This upper rotor of a flying toy carries all its electrics. Heights run from the ball's mid-plane, angles anticlockwise from the light strip.

- Shaft: 1.5 mm, diamond-knurled to 1.56 mm from height 3.6 to 8.5, fixed; thrust washer, 3.5 mm, at height 3.1, pushed with 35 N.
- Motor: 8 x 20 mm, face down at 4.3, axis 7.95 mm out at 195°; its 4.65 mm pinion passes through.
- Cell: 7.5 x 15 x 22 mm, upright on 6.8, centred 6.85 mm out at 20°; swells by a tenth; held down by a foam pad under the board.
- Board: underside at 34.8; 1.4 mm notches 13.1 mm out at 0°, 118° and 270°.
- Cap: 31 mm rim at 22; 2.35 mm spigots and 1.4 mm screws from below, 13.1 mm out at 75°, 168° and 315°; 4.3 mm slot at 0° to close up to 35.
- Strip: 4 x 0.25 mm, held 40.3 mm out.
- Lifts at 3,700 rpm, anticlockwise, on 2.4 mN m.
- Carried parts are about 3.5 g mm heavy toward the strip.
- Room: radius 43, heights 3 to 39, and all within the round cage, whose inner face is 46.3 mm from the ball's centre.
- 300,000 yearly.

One polypropylene moulding does the work of rotor and chassis, which saves joints and weight. Six blades run from the hub to a ring 82 mm across. The mould's parting climbs under each blade.

A centre tube grips the shaft over 5.4 mm in a 1.44 mm bore. Its boss meets the washer. The board's push comes down three pillars to the floor, where a 0.7 mm wall runs right across the hub through the tube as the main rib. The pillars run on as keys through the notches.

Four crush ribs centre the motor and a hook holds it down. The hook is formed through a hole in the floor, so it needs no slide. The cell's pocket is 8.4 mm wide, 12% more than the cell, and open at the top.

An arc of 0.16 g inside the ring, 38.5 mm out at 195°, gives 6 g mm of balance: about 3.5 for the carried parts, and the rest for the rotor's own cell pocket, pillars and tongue. A tongue closes the cap's slot, and two lips on the ring hold the strip.

The part in CadQuery (millimetres):

```python
"""Fan."""

import math
import cadquery as cq

SPIGOT_D = 2.35
SPIGOT_H = 0.8
CLEAR_D = 1.55
WELL_D = 2.4
RUN_D = 1.65
GRIP_D = 1.44
LEAD_IN = 0.3
WALL, DRAFT, CORE_DRAFT = 0.8, 0.75, 1.25
HUB_R, HUB_TOP, HUB_KNEE, HUB_BOTTOM, HUB_FLOOR_R = 15.5, 22, 6.2, 3.5, 12.9
RING_R, RING_W, RING_H, RING_Z = 41, 1.3, 3, 4.8
FAN_BLADES, FIRST_BLADE, FAN_BLADE_T, BLADE_EDGE = 6, 45, 0.75, 0.15
FAN_BLADE = [(13, -4.2, 8.4, 1.8, 20.5, 0.3), (17.6, -5.1, 9, 3.4, 20.9, 0.8), (22.2, -6, 9.4, 5, 20.8, 1.3),
             (26.6, -6.6, 9.5, 6.3, 20, 1.6), (30.6, -6.8, 9.2, 7, 18.5, 1.7), (34, -6.6, 8.6, 7, 16.3, 1.6),
             (36.7, -6.1, 7.7, 6.5, 13.6, 1.4), (38.5, -5.5, 6.7, 5.8, 10.7, 1.1), (39.6, -5, 5.7, 5.2, 7.7, 0.7),
             (40.2, -4.7, 4.8, 4.8, 4.9, 0.1)]
VENTS, FIRST_VENT, VENT_W, VENT_TOP = 6, 15, 2.8, 9.2
CAP_SCREWS, CAP_SCREW_R = (75, 168, 315), 13.1  # uneven, so that cap and board fit one way only
BOSS_D, CAP_SCREW_SEAT = 3.8, 19.9
TUBE_D, TUBE_TOP, GRIP_TOP, THRUST_D, THRUST_Z = 3.4, 27, 8.5, 3.5, 3.1
RIB_T, FLOOR_RIB_H = 0.7, 7
PILLARS, PILLAR_R, PILLAR_FLANGE, KEY_L, KEY_H = (0, 118, 270), 12.55, 3, 1, 3.2
TONGUE_W = 4.1
TONGUE_TOP = 35.3
GATE_PAD_R, GATE_PAD_ANGLE, GATE_PAD_D = 9, 97, 2.4
TRIM_ANGLE, TRIM_ARC, TRIM_W = 195, 40, 2.4  # balance weight inside the ring
CLIP_W, CLIP_LIP = 6.4, 0.3
MOTOR_D = 8
MOTOR_L = 20
MOTOR_ANGLE = 195
MOTOR_SEAT_H = 9
MOTOR_PRESS = 0.09
HOOK_ANGLE, HOOK_W, HOOK_BARB, HOOK_PLAY = 90, 2.2, 0.65, 0.2
MODULE = 0.3
PINION_TEETH = 13
GEAR_TEETH = 40
SLEEVE_EDGE = 0.2
CAP_TOP = 40
CAP_STEP = 0.25
BOARD_Z = 34.8
CELL_T = 7.5
CELL_ANGLE, CELL_Z = 20, 6.8
POCKET_R, POCKET_T, POCKET_W, POCKET_H, PLINTH_W, RAMP_H = 10.6, 8.4, 16, 14.5, 11, 2.5  # room for the cell to swell by 12%
STRIP_W = 4
STRIP_T = 0.25
STRIP_R = 40.3
LEAN = math.tan(math.radians(DRAFT))
FLOOR_Z = HUB_BOTTOM + WALL
MOTOR_R = MODULE * (PINION_TEETH + GEAR_TEETH) / 2
HOOK_Z = FLOOR_Z + MOTOR_L + HOOK_PLAY


def polar(radius, angle):
    return radius * math.cos(math.radians(angle)), radius * math.sin(math.radians(angle))


def at(radius, angle, z=0):
    """A place round the shaft, with its x axis pointing outward."""
    return cq.Location(cq.Vector(*polar(radius, angle), z), cq.Vector(0, 0, 1), angle)


def placed(body, *places):
    """Copies of a body, one at each place."""
    return cq.Workplane(obj=cq.Compound.makeCompound([body.val().moved(place) for place in places]))


def pin(d, z_tip, z_root, draft=DRAFT):
    """A round post or cored hole, d across at its tip, that widens toward its root."""
    root = d + 2 * abs(z_root - z_tip) * math.tan(math.radians(draft))
    return turned((0, z_tip), (d / 2, z_tip), (root / 2, z_root), (0, z_root))


def rib(length, width, z_tip, z_root, draft=DRAFT):
    """A rib or cored slot along x, length by width at its tip, that widens toward its root."""
    grow = 2 * abs(z_root - z_tip) * math.tan(math.radians(draft))
    return (
        cq.Workplane("XY", origin=(0, 0, z_tip))
        .rect(length, width)
        .workplane(offset=z_root - z_tip)
        .rect(length + grow, width + grow)
        .loft(ruled=True)
    )


def turned(*outline):
    """A body of revolution about z from its (radius, height) corners."""
    return cq.Workplane("XZ").polyline(outline).close().revolve(360, (0, 0, 0), (0, 1, 0))


def lead_in(d, z, way, size=LEAD_IN):
    """The chamfer at the mouth z of a bore that runs up (way 1) or down (way -1)."""
    return turned((0, z), (d / 2 + size, z), (d / 2 - size, z + 2 * way * size), (0, z + 2 * way * size))


def camber_line(section, share):
    """The point (across, height) at this share of the chord, from the trailing edge."""
    _, y0, z0, y1, z1, camber = section
    chord = math.hypot(y1 - y0, z1 - z0)
    way = math.copysign(1, y1 - y0)
    rise = 4 * camber * share * (1 - share) * way / chord
    return y0 + (y1 - y0) * share - (z1 - z0) * rise, z0 + (z1 - z0) * share + (y1 - y0) * rise


def blade(sections, thickness):
    """A cambered blade along x. It thins toward both edges, which are rounded about the parting line."""
    shares = [k / 6 for k in range(7)]
    wires = []
    for k, section in enumerate(sections):
        before, after = sections[max(k - 1, 0)], sections[min(k + 1, len(sections) - 1)]
        back, belly, nose = [], [], math.copysign(BLADE_EDGE, section[3] - section[1])
        for share in shares:
            y, z = camber_line(section, share)
            (ya, za), (yb, zb) = camber_line(section, share - 0.01), camber_line(section, share + 0.01)
            (yc, zc), (yd, zd) = camber_line(before, share), camber_line(after, share)
            across = (zb - za) / (yb - ya)
            along = (zd - zc - across * (yd - yc)) / (after[0] - before[0])
            half = thickness / 2 * (0.75 + share * (1 - share)) * math.hypot(1, across, along)
            back.append((y, z + half))
            belly.append((y, z - half))
        wires.append(
            cq.Workplane("YZ", origin=(section[0], 0, 0))
            .spline(back)
            .threePointArc((section[3] + nose, section[4]), belly[-1])
            .spline(belly[::-1])
            .threePointArc((section[1] - nose, section[2]), back[0])
            .close()
            .val()
        )
    return cq.Workplane(obj=cq.Solid.makeLoft(wires))


def hub_outside():
    return turned((0, HUB_BOTTOM), (HUB_FLOOR_R, HUB_BOTTOM), (HUB_R + LEAN * (HUB_TOP - HUB_KNEE), HUB_KNEE), (HUB_R, HUB_TOP), (0, HUB_TOP))


def hub_inside():
    rim = HUB_R - WALL + 0.05
    knee = rim - math.tan(math.radians(CORE_DRAFT)) * (HUB_TOP - HUB_KNEE)
    return turned((0, FLOOR_Z), (HUB_FLOOR_R - WALL / 2, FLOOR_Z), (knee, HUB_KNEE + WALL / 2), (rim, HUB_TOP), (0, HUB_TOP))


def root_pad():
    """The hub's wall under a blade. The lower half of the mould forms it, so it leans the other way."""
    x = FAN_BLADE[0][0]
    share = (HUB_R - 0.4 - x) / (FAN_BLADE[1][0] - x)
    section = [a + (b - a) * share for a, b in zip(*FAN_BLADE[:2])]
    line = [camber_line(section, k / 6) for k in (0.2, 1, 2, 3, 4, 5, 6)]
    lip = (line[-1][0] + 0.55, line[-1][1])
    toe = (lip[0] + (lip[1] - HUB_KNEE) * math.tan(math.radians(3)), HUB_KNEE + 0.2)
    knee = HUB_R + LEAN * (HUB_TOP - HUB_KNEE) + 0.05
    return (
        cq.Workplane("YZ", origin=(x, 0, 0))
        .polyline([(line[0][0], HUB_KNEE + 0.2), toe, lip, *line[::-1]])
        .close()
        .extrude(4)
        .intersect(pin(2 * knee, HUB_KNEE, HUB_TOP))
    )


def vent():
    """A notch in the hub's lower corner, open downward."""
    return rib(3.4, VENT_W, VENT_TOP, HUB_BOTTOM - 1, draft=3).translate((HUB_R - 0.8, 0, 0))


def screw_well():
    return pin(WELL_D, CAP_SCREW_SEAT, HUB_BOTTOM - 1, draft=1)


def motor_hook():
    """A finger beside the motor, with a square barb over its end and a ramp above."""
    face, tip = MOTOR_D / 2 + 0.15, MOTOR_D / 2 - HOOK_BARB
    finger = rib(WALL, HOOK_W, HOOK_Z + 2, FLOOR_Z + 1, draft=1).translate((face + WALL / 2, 0, 0))
    foot = rib(WALL, HOOK_W + 2, FLOOR_Z + MOTOR_SEAT_H - 0.5, FLOOR_Z - 0.05, draft=1).translate((face + WALL / 2 + 0.3, 0, 0))
    barb = (
        cq.Workplane("XZ")
        .polyline([(tip, HOOK_Z), (face + 0.2, HOOK_Z), (face + 0.2, HOOK_Z + 1.9), (face, HOOK_Z + 1.9), (tip, HOOK_Z + 0.4)])
        .close()
        .extrude(HOOK_W / 2 - 0.1, both=True)
    )
    return finger.union(foot).union(barb)


def hook_window():
    """The opening under the barb, through which the mould forms it."""
    return rib(1.5, HOOK_W + 0.3, HOOK_Z, HUB_BOTTOM - 1, draft=1).translate((MOTOR_D / 2 - 0.6, 0, 0))


def cell_room():
    """The pocket, with flat walls; it stays open all the way up, so that the cell drops in."""
    return rib(POCKET_T, POCKET_W, CELL_Z, BOARD_Z + KEY_H, draft=0.6).translate((POCKET_R - POCKET_T / 2, 0, 0))


def cell_ramp():
    """It leads the cell's folded lower edge, which does not swell, out against the outer wall."""
    heel, toe = POCKET_R - POCKET_T - 0.3, POCKET_R - CELL_T - 0.1
    return (
        cq.Workplane("XZ")
        .polyline([(heel, CELL_Z - 0.1), (toe, CELL_Z - 0.1), (toe, CELL_Z + 0.7), (heel, CELL_Z + RAMP_H)])
        .close()
        .extrude(PLINTH_W / 2 - 0.5, both=True)
    )


def plinth_room():
    """The hollow under the raised floor of the pocket."""
    return rib(POCKET_T - 0.2, PLINTH_W - 2 * RIB_T, CELL_Z - WALL, HUB_BOTTOM - 1, draft=1).translate((POCKET_R - POCKET_T / 2, 0, 0))


def pocket_wall(length, top):
    """A flat wall along y, with a lead-in for the cell on its -x side."""
    return rib(RIB_T + 0.1, length, top, HUB_BOTTOM).faces(">Z").edges("<X").chamfer(LEAD_IN + 0.1)


def cell_holder():
    """Along x. Its inner wall runs through the centre tube and right across the hub, and is the floor's main rib.
    The spin presses the cell against the tall outer wall."""
    inner, outer, side = POCKET_R - POCKET_T - RIB_T / 2 - 0.1, POCKET_R + RIB_T / 2 + 0.2, (POCKET_W + RIB_T) / 2 + 0.1
    top, low = CELL_Z + POCKET_H, CELL_Z + POCKET_H / 2
    holder = (
        rib(RIB_T, 2 * HUB_R, FLOOR_Z + FLOOR_RIB_H, HUB_BOTTOM).translate((inner, 0, 0))
        .union(pocket_wall(POCKET_W + 2 * RIB_T, low).rotate((0, 0, 0), (0, 0, 1), 180).translate((inner, 0, 0)))
        .union(pocket_wall(PLINTH_W + 1, top).translate((outer, 0, 0)))
        .union(rib(4, RIB_T, top - 0.5, HUB_BOTTOM).translate((outer + 2, PLINTH_W / 2, 0)))
        .union(rib(outer - inner, PLINTH_W, CELL_Z, HUB_BOTTOM).translate(((inner + outer) / 2, 0, 0)))
    )
    # Side walls, each with a web to the screw tube beside it
    for way in (1, -1):
        wall = pocket_wall(5, low - 0.5).rotate((0, 0, 0), (0, 0, 1), way * 90)
        holder = (
            holder
            .union(wall.translate((inner + 2.5, way * side, 0)))
            .union(rib(1.2, 2, low - 1, HUB_BOTTOM).translate((inner + 4.1, way * (side + 1), 0)))
        )
    return holder


def pillar():
    """A T section under the board's edge. Its stem runs on as a key through the board's notch, and at the strip through its eye."""
    return (
        rib(RIB_T, PILLAR_FLANGE, BOARD_Z, HUB_BOTTOM, draft=0.6).translate((PILLAR_R, 0, 0))
        .union(rib(KEY_L, RIB_T, BOARD_Z + KEY_H, HUB_BOTTOM, draft=0.6).translate((CAP_SCREW_R, 0, 0)))
        .faces(">Z").edges().chamfer(0.2)
        .union(rib(2, RIB_T, HUB_TOP - 0.5, HUB_BOTTOM).translate((HUB_R - 1.2, 0, 0)))
    )


def tongue():
    """The hub's wall runs on upward, and closes the cap's slot under the strip."""
    foot, r = HUB_KNEE + 0.3, HUB_R - CAP_STEP
    grow = (TONGUE_TOP - foot) * math.tan(math.radians(0.6))
    return (
        turned((r - RIB_T - grow, foot), (r + grow, foot), (r, TONGUE_TOP), (r - RIB_T, TONGUE_TOP))
        .rotate((0, 0, 0), (0, 0, 1), 180)
        .intersect(rib(4, TONGUE_W, TONGUE_TOP, foot).translate((HUB_R, 0, 0)))
    )


screws = [at(CAP_SCREW_R, a) for a in CAP_SCREWS]
cell = at(0, CELL_ANGLE)

# Screw tubes, the pillars that bear the board against the charging plug, the tongue's tie and the cell's holder, all inside the hub's wall
screw_tube = pin(BOSS_D, HUB_TOP, HUB_BOTTOM, CORE_DRAFT).union(
    rib(2, BOSS_D - 0.3, HUB_TOP - 0.2, HUB_BOTTOM).translate((1.5, 0, 0))
)
fittings = (
    placed(screw_tube, *screws)
    .union(placed(pillar(), *[at(0, a) for a in PILLARS]))
    .union(rib(1.4, RIB_T + 0.2, BOARD_Z - 0.1, HUB_BOTTOM, draft=0.6).translate((HUB_R - 1.4, 0, 0)))
    .union(placed(cell_holder(), cell))
    .cut(placed(cell_room(), cell))
    .union(placed(cell_ramp(), cell))
)
# Rib from the centre tube to the motor's seat: it keeps the gears' centres
fittings = fittings.union(
    placed(rib(2, 2 * RIB_T, FLOOR_Z + MOTOR_SEAT_H - 0.5, HUB_BOTTOM), at(TUBE_D / 2 + 0.7, MOTOR_ANGLE))
)
fittings = fittings.intersect(
    turned((0, HUB_BOTTOM + 0.3), (HUB_FLOOR_R - 0.2, HUB_BOTTOM + 0.3), (HUB_R - 0.3, HUB_KNEE + 0.2),
           (HUB_R - 0.3, CAP_TOP), (0, CAP_TOP)).rotate((0, 0, 0), (0, 0, 1), 45)
)

blades = [at(0, FIRST_BLADE + k * 360 / FAN_BLADES) for k in range(FAN_BLADES)]
part = (
    hub_outside()
    .union(placed(blade(FAN_BLADE, FAN_BLADE_T), *blades))
    .union(placed(root_pad(), *blades))
    .cut(hub_inside())
)

ring_section = (
    cq.Sketch()
    .push([(RING_R - RING_W / 2, RING_Z)])
    .rect(RING_W, RING_H)
    .reset()
    .vertices()
    .fillet(0.3)
)
trim_section = (
    cq.Sketch()
    .push([(RING_R - RING_W - TRIM_W / 2 + 0.25, RING_Z)])
    .rect(TRIM_W + 0.5, RING_H - 0.2)
    .reset()
    .vertices()
    .fillet(0.3)
)
ring = cq.Workplane("XZ").placeSketch(ring_section).revolve(360, (0, 0, 0), (0, 1, 0))
trim = (
    cq.Workplane("XZ")
    .placeSketch(trim_section)
    .revolve(TRIM_ARC, (0, 0, 0), (0, 1, 0))
    .rotate((0, 0, 0), (0, 0, 1), TRIM_ANGLE - TRIM_ARC / 2)
)
part = part.union(ring).union(trim)

# Clip on the ring: the strip snaps in behind two lips
clip = (
    cq.Workplane("XY", origin=(STRIP_R, 0, RING_Z - RING_H / 2))
    .rect(2.2, CLIP_W)
    .extrude(RING_H)
    .edges("|Z")
    .fillet(0.6)
)
strip_slot = (
    cq.Workplane("XY", origin=(STRIP_R + STRIP_T / 2 + 0.03, 0, 0))
    .rect(STRIP_T + 0.15, STRIP_W + 0.2)
    .extrude(2 * RING_Z)
)
clip_mouth = (
    cq.Workplane("XY")
    .polyline([(STRIP_R, -STRIP_W / 2 + CLIP_LIP + 0.2), (RING_R + 1, -STRIP_W / 2), (RING_R + 1, STRIP_W / 2),
               (STRIP_R, STRIP_W / 2 - CLIP_LIP - 0.2)])
    .close()
    .extrude(2 * RING_Z)
)
part = part.union(clip).cut(strip_slot.union(clip_mouth))

part = part.union(fittings).union(tongue())

# Centre tube: it grips the shaft low down, and its thrust boss takes the propeller's lift and the landings
part = (
    part
    .union(pin(TUBE_D, TUBE_TOP, HUB_BOTTOM, draft=1))
    .union(pin(THRUST_D, THRUST_Z, HUB_BOTTOM, draft=10))
    .cut(pin(GRIP_D, GRIP_TOP, THRUST_Z, draft=0))
    .cut(pin(RUN_D, GRIP_TOP, TUBE_TOP))
    .cut(lead_in(GRIP_D, THRUST_Z, 1, SLEEVE_EDGE))
)

# Motor seat: four crush ribs centre the can, a hook holds it down, and a hole in the floor lets the pinion through
motor = at(MOTOR_R, MOTOR_ANGLE)
hook = motor * at(0, HOOK_ANGLE)
crush_rib = cq.Workplane("XY").box(0.5, 0.5, MOTOR_SEAT_H, centered=(True, True, False))
crush_ribs = [motor * at((MOTOR_D - MOTOR_PRESS) / 2 + 0.25, 45 + 90 * k, FLOOR_Z) for k in range(4)]
part = (
    part
    .union(placed(pin(MOTOR_D + 2 * WALL + 0.3, FLOOR_Z + MOTOR_SEAT_H, HUB_BOTTOM + 0.3, CORE_DRAFT), motor))
    .union(placed(motor_hook(), hook))
    .cut(placed(pin(MOTOR_D + 0.2, FLOOR_Z, FLOOR_Z + MOTOR_SEAT_H, CORE_DRAFT), motor))
    .cut(placed(hook_window(), hook))
    .union(placed(crush_rib, *crush_ribs))
    .cut(placed(lead_in(MOTOR_D, FLOOR_Z + MOTOR_SEAT_H, -1), motor))
    .cut(placed(pin(MODULE * (PINION_TEETH + 5), HUB_BOTTOM, FLOOR_Z, draft=3), motor))
)

part = (
    part
    .cut(placed(vent(), *[at(0, FIRST_VENT + k * 360 / VENTS) for k in range(VENTS)]))
    .cut(placed(screw_well(), *screws))
    .cut(placed(pin(CLEAR_D, HUB_TOP, CAP_SCREW_SEAT, draft=0), *screws))
    .cut(placed(pin(SPIGOT_D - 0.1, HUB_TOP - SPIGOT_H - 0.05, HUB_TOP, draft=7), *screws))
    .cut(placed(plinth_room(), cell))
    .union(placed(pin(GATE_PAD_D, THRUST_Z, HUB_BOTTOM, draft=10), at(GATE_PAD_R, GATE_PAD_ANGLE)))
)

result = part
```
